A robot's motor and data cables enter through the back of its cast base, and this part closes that opening and carries the sockets. Positions are across from the centre line, positive to the left as seen from outside, and up from the base's mounting face. The opening is 320 mm wide at 72 mm height and 224 mm at 228 mm, and has M6 threads at (±177, 72) and (±120, 250). At (80, 135) sits a power socket whose body needs 34 × 82 mm, with M4 screws 32 × 103 mm apart. An M20 data socket goes at (−45, 130) and an M8 earth stud at (135, 100). An 84 mm wide and 8 mm thick shelf is joined to the inside, from 8 to 92 mm across, with its top at 82 mm height. Plugs are pulled by hand, among spray. 800 a year.

A flat plate does the job, and a laser cuts its outline and all openings in one go. The outline follows the tapered opening: 392 mm wide at the bottom, 268 mm at the top and 208 mm high, so it overlaps the casting all round and leaves room for the four M6 screws. Metal on metal, the joint would let spray creep in to the backs of the sockets. So a bead of silicone sealant goes all round the opening, inside the four screws, before the plate is screwed on; the overlap, 14 mm at its narrowest, has room for it. The silicone is a neutral-curing one, since the acid kind corrodes contacts, and the bead has to be renewed whenever the plate comes off.

The plate is 4 mm of S235. That gives the power socket's M4 threads nearly six turns, so no loose nuts are needed behind it, and the shelf can be welded on, though not all along its top. The socket's lower threads, 64 and 96 mm across, reach down to 81.5 mm height, just below the shelf's top, and underneath there are only 2 mm to the casting. So the threads are tapped first, and 3 mm fillets then run along the top from 8 to 58 mm and from 70 to 90 mm across, and up the shelf's end at 8 mm. The power socket's window is 36 × 84 mm, 1 mm clear of the body on each side. The data socket gets a 20.4 mm hole and is held by its own nut. The earth stud passes through 9 mm.

The model, in CadQuery:

```python
"""Connector plate. x runs across from the centre line, to the left as seen from outside; y runs down from the height of the base's mounting face,
so a height of 72 is y = -72. The inner face is at z = 0, and is sealed to the casting with a bead of silicone round the opening."""

import cadquery as cq

CLEARANCE = {3: 3.4, 4: 4.5, 5: 5.5, 6: 6.6, 8: 9, 10: 11, 12: 13.5, 16: 17.5, 24: 26}  # ISO 273, medium

PLATE_T, PLATE_OUTLINE = 4, ((-196, -58), (196, -58), (134, -266), (-134, -266))
PLATE_BOLTS = ((-177, -72), (177, -72), (120, -250), (-120, -250))
X30_AT, X30_CUT, X31_AT, X31_D, EARTH_AT = (80, -135), (36, 84), (-45, -130), 20, (135, -100)
X30_GRID = (32, 103)  # heavy-duty bulkhead housing, size 16B

x30_opening = (
    cq.Workplane("XY")
    .center(*X30_AT)
    .rect(*X30_CUT)
    .extrude(PLATE_T)
    .edges("|Z")
    .fillet(3)
)

result = (
    cq.Workplane("XY")
    .polyline(PLATE_OUTLINE)
    .close()
    .extrude(PLATE_T)
    .edges("|Z")
    .fillet(6)
    .cut(x30_opening)
    .faces(">Z")
    .workplane(origin=(0, 0, 0))
    .pushPoints(PLATE_BOLTS)
    .hole(CLEARANCE[6])
    .pushPoints([X31_AT])
    .hole(X31_D + 0.4)
    .pushPoints([EARTH_AT])
    .hole(CLEARANCE[8])
    .center(*X30_AT)
    .rarray(*X30_GRID, 2, 2)
    .hole(4)
)
```
